At the shoulder of a robot arm, a ring of screw heads lies open to abrasive dust between the turning link and the fixed shell. This part covers them. Measured back from the turning face, z = 0: the fixed gear unit is 90 across from z = 4 onward, and twelve M3 cap screws on an 84 circle stand on its face, up to z = 1. The gear unit's middle, 74 across, turns with the link, which is 84 wide and has a round end about the same axis. The shell begins at z = 24 and is 100 across. The part stays still while the link turns past it at up to 180° a second; it carries no load. Two a year.

A thin plain ring covers them from the side, turned from aluminium 6061 tube and parted off. From the front it does not: the link's round end reaches 42 from the axis and the bore 45.03, so a slot 3 mm wide stays open there, and half of each head would lie bare in it. So once the ring is bonded on, the heads are bedded in neutral-cure silicone, which doesn't corrode steel: sockets too, level with their tops at z = 1 and out to the ring. It stays at least 39 from the axis, clear of the turning middle, and cures before the link goes on. To undo a screw later, the link comes off and the silicone is picked out of the socket.

- **Bore:** 90.06, an easy seat on the 90 mm gear unit with 0.03 a side for adhesive. The screw heads reach 44.75 from the axis, so the same bore passes over them and needs no step.
- **Length:** 22.8. It starts 1 mm behind the turning face, which leaves a running gap, and ends 0.2 before the shell, where nothing moves.
- **Outside:** 94, a wall of nearly 2 mm, stiff enough to be chucked and handled, and below the shell's 100.

The outer edges have 0.5 chamfers and the bore's 0.3, so that it starts squarely on its seat.

The model, in build123d:

```python
"""Shoulder band. A bright ring over a reducer's screw heads and its running gap.
Here z = 0 is its end by the shell, 23.8 behind the turning face, and z runs toward that face.
Once it is bonded on, the screw heads are bedded in silicone, level with its front end."""

from collections import namedtuple
from build123d import *

LEAD = 0.5  # lead-in chamfer
SLIP = 0.03  # play of the bonded seat, added to the bore's radius
J2_Y = -50
Size = namedtuple("Size", "n od pcd long output circle m stator stack gap rotor rated peak motor_nm reducer_g motor_g screw screws ring brake")
Brake = namedtuple("Brake", "d nm watts grams")
SMALL = Size(14, 70, 64, 24, 54, 44, 3, 50, 8, 35, 26, 10, 36, 0.25, 450, 105, 35, 8, 12, Brake(46, 0.8, 6, 100))
MEDIUM = Size(17, 80, 74, 26, 64, 54, 4, 60, 10, 43, 33, 31, 70, 0.5, 630, 175, 35, 12, 16, SMALL.brake)
LARGE = Size(20, 90, 84, 28, 74, 62, 4, 70, 10, 51, 40, 52, 107, 0.75, 890, 230, 40, 12, 10, Brake(56, 1.5, 8, 160))
FELT_GAP = 1
SHOULDER_FACE = -26
SHOULDER_BAND_D = 94
ELBOW_BAND = 12.5
ELBOW_D = 87


def chamfered(profile):
    """The corners of a turned profile (r, z), or (r, z, chamfer), with their chamfers."""
    corners, out = [Vector(p[:2]) for p in profile], []
    for k, p in enumerate(profile):
        ways = [(corners[(k + i) % len(corners)] - corners[k]).normalized() for i in (-1, 1)]
        out += [tuple(corners[k] + way * p[2])[:2] for way in ways] if len(p) > 2 else [p]
    return out


class Turned(BasePartObject):
    """A profile (r, z), revolved about z."""

    def __init__(self, profile, mode=Mode.ADD):
        outline = Wire.make_polygon([(r, 0, z) for r, z in chamfered(profile)])
        super().__init__(Solid.revolve(Face(outline), 360, Axis.Z), mode=mode)


def band_profile(d, size, wide, play):
    bore = size.od / 2 + play
    return [(bore, 0, 0.3), (d / 2, 0, LEAD), (d / 2, wide, LEAD), (bore, wide, 0.3)]


SHOULDER_BAND = SHOULDER_FACE - 0.2 - J2_Y - 1
BANDS = {"Shoulder band": band_profile(SHOULDER_BAND_D, LARGE, SHOULDER_BAND, SLIP), "Elbow band": band_profile(ELBOW_D, MEDIUM, ELBOW_BAND, FELT_GAP)}
name = "Shoulder band"

with BuildPart() as band:
    Turned(BANDS[name])

result = band.part
```
